The front cover of a floor-cleaning robot swings forward on a bought hinge, so that staff can reach the electronics. This part joins the hinge to the chassis.

Requirements, measured from the top face of the 8 mm steel chassis plate:

1. The hinge's flat leaf is 68 mm wide and lies against an upright face. Two M6 screws hold it, 34 mm up and 25 mm either side of the middle.
2. The hinge's arm runs forward 54 mm up; stay below it.
3. The hinge pin is 39 mm ahead of the upright face.
4. The cover weighs about 3 kg. Open at 60°, its centre of mass hangs about 250 mm ahead of the face. A cord normally helps to hold it, but must not be relied on.
5. Wet cleaning, indoor use. One per machine, 300 machines a year.

Without the cord, the open cover puts 3 × 9.81 × 0.25 = 7.4 N m on the foot of this part. A plain upright plate of 6 mm S235 takes that easily: at 72 mm wide its section modulus is 432 mm³, so it bends at 17 MPa.

The 72 mm width also backs the whole 68 mm leaf. The two M6 threads are tapped straight into the plate, so no nuts have to be held behind it. The plate rises 14 mm above the screws to 48 mm, which leaves 6 mm under the hinge's arm.

It is laser-cut with a 36 mm tab on its foot. The tab drops into a slot in the chassis plate and fixes the hinge's place before welding. The upper corners are rounded to 8 mm.

CAD program (build123d, mm):

```python
"""Hinge post, drawn flat about the middle between its screws: y is up, the top of the chassis plate is at y = -34, and the hinge lies against the face at z = 6.
FLOOR_Z and the 256 in HINGE_SCREWS are heights over the floor that the robot stands on."""

from math import radians, sin, tan
from build123d import *

FLOOR_Z = 214
FLOOR_T = 8
FLOOR_TOP = FLOOR_Z + FLOOR_T
LUG_T = 6
TAB_L = 3.8
HINGE_SCREWS = (25, 256)
SUBTRACT = Mode.SUBTRACT
PRIVATE = Mode.PRIVATE


def outline(points, radius=0):
    """A face inside the points; a third number in a point is that corner's own radius."""
    corners, edges = [Vector(*p[:2]) for p in points], []
    for k, (p, here) in enumerate(zip(points, corners)):
        back, on = (corners[k - 1] - here).normalized(), (corners[(k + 1) % len(points)] - here).normalized()
        r, half = p[2] if len(p) > 2 else radius, radians(back.get_angle(on)) / 2
        edges.append((here + back * r / tan(half), here + (back + on).normalized() * r * (1 / sin(half) - 1), here + on * r / tan(half)) if r and half < 1.56 else (here,))
    lines = [Edge.make_line(a[-1], b[0]) for a, b in zip(edges, edges[1:] + edges[:1])]
    made = Face(Wire(lines + [Edge.make_three_point_arc(*e) for e in edges if len(e) > 1]))
    return made if made.normal_at().Z > 0 else -made


def plate(face, thickness, holes=()):
    """A flat piece on z = 0; a hole is x, y and its diameter."""
    with BuildPart() as piece:
        with BuildSketch():
            add(face)
            for x, y, d in holes:
                with Locations((x, y)):
                    Circle(d / 2, mode=SUBTRACT)
        extrude(amount=thickness)
    return piece.part


def rectangle(x0, y0, x1, y1, r=0):
    return outline([(x0, y0), (x1, y0), (x1, y1), (x0, y1)], r)


def shaped(face, more=(), less=()):
    """The face with its tabs, less its slots."""
    with BuildSketch(mode=PRIVATE) as shape:
        add([face, *more])
        if less:
            add(list(less), mode=SUBTRACT)
    return shape.sketch.face()


def tab(x, y, width, toward):
    """On a level edge at y; toward is 1 for up and -1 for down."""
    return rectangle(x - width / 2, y, x + width / 2, y + toward * TAB_L)


HINGE_POST_W = 72


def post_outline(width, below, above):
    return outline([(-width / 2, -below, 0), (width / 2, -below, 0), (width / 2, above), (-width / 2, above)], 8)


HINGE_POST_TAPS = [(s * HINGE_SCREWS[0], 0, 6) for s in (1, -1)]
width = HINGE_POST_W
below = HINGE_SCREWS[1] - FLOOR_TOP
above = 14
holes = HINGE_POST_TAPS
thickness = LUG_T

result = plate(shaped(post_outline(width, below, above), [tab(0, -below, width / 2, -1)]), thickness, holes)
```
